The two folding blades of a drone rotor turn on posts that stand up from a hub. Design the piece that ties the posts' tops together.

- Posts: 13.95 mm across, 92 mm apart, each with an M8 thread in its end and a 0.3 mm chamfer round the end's rim.
- The blades' roots are 42 mm discs. On each lies a friction washer, 36 mm across, pressed up with 630 N. Post ends stand 2.5 mm above the washers' tops.
- The washers need a flat face over their full width.
- At 2,500 rpm each blade pulls outward with 6.3 kN; half of it comes to the tops.
- The screws must be tight without changing the blades' friction.
- Every start and stop is a load cycle. Rain and detergent.
- 1,200 a year.

With 3.15 kN at each end, this is a tension link. I cut it by laser from 6 mm 7075-T6 and anodise it.

The posts' ends sit in 14 mm counterbores, 2.5 mm deep. The pull thus goes from post to plate by their walls, at about 100 MPa, and doesn't rely on the screws. The posts' ends meet the counterbores' floors, so the screws tighten metal to metal while the springs alone set the friction. Both seats are milled from one zero to hold the 92 mm pitch.

Round ends 42 mm across cover the washers. Between them the plate narrows to 22 mm, with an 8 mm slot along the middle. The two strips left give 84 mm², or 38 MPa of tension. The pull enters 1.9 mm below mid-thickness, which adds up to 71 MPa of bending. Together that is still low enough for many starts. Radii of 12 mm lead from the waist into the ends.

The part in CadQuery (millimetres):

```python
"""Blade bridge. The posts' ends sit in its counterbores, so that it ties the two blades' pull."""

import cadquery as cq

POST_D = 14
POST_SEAT = 2.5
PIVOT_X = 46
BLADE_ROOT_D = 42
BRIDGE_T = 6
BRIDGE_WAIST = 22


def both(points):
    """Each point and its mirror image in x."""
    return [(side * x, *rest) for x, *rest in points for side in (-1, 1)]


result = (
    cq.Workplane("XY")
    .rect(2 * PIVOT_X, BRIDGE_WAIST)
    .extrude(BRIDGE_T)
    .pushPoints(both([(PIVOT_X, 0)]))
    .circle(BLADE_ROOT_D / 2)
    .extrude(BRIDGE_T)
    .edges("|Z")
    .filter(lambda e: abs(e.Center().x) < PIVOT_X)
    .fillet(12)
    .faces("<Z")
    .workplane(origin=(0, 0, 0))
    .slot2D(PIVOT_X, 8)
    .cutThruAll()
    .pushPoints(both([(PIVOT_X, 0)]))
    .cboreHole(8.4, POST_D, POST_SEAT)
)
```
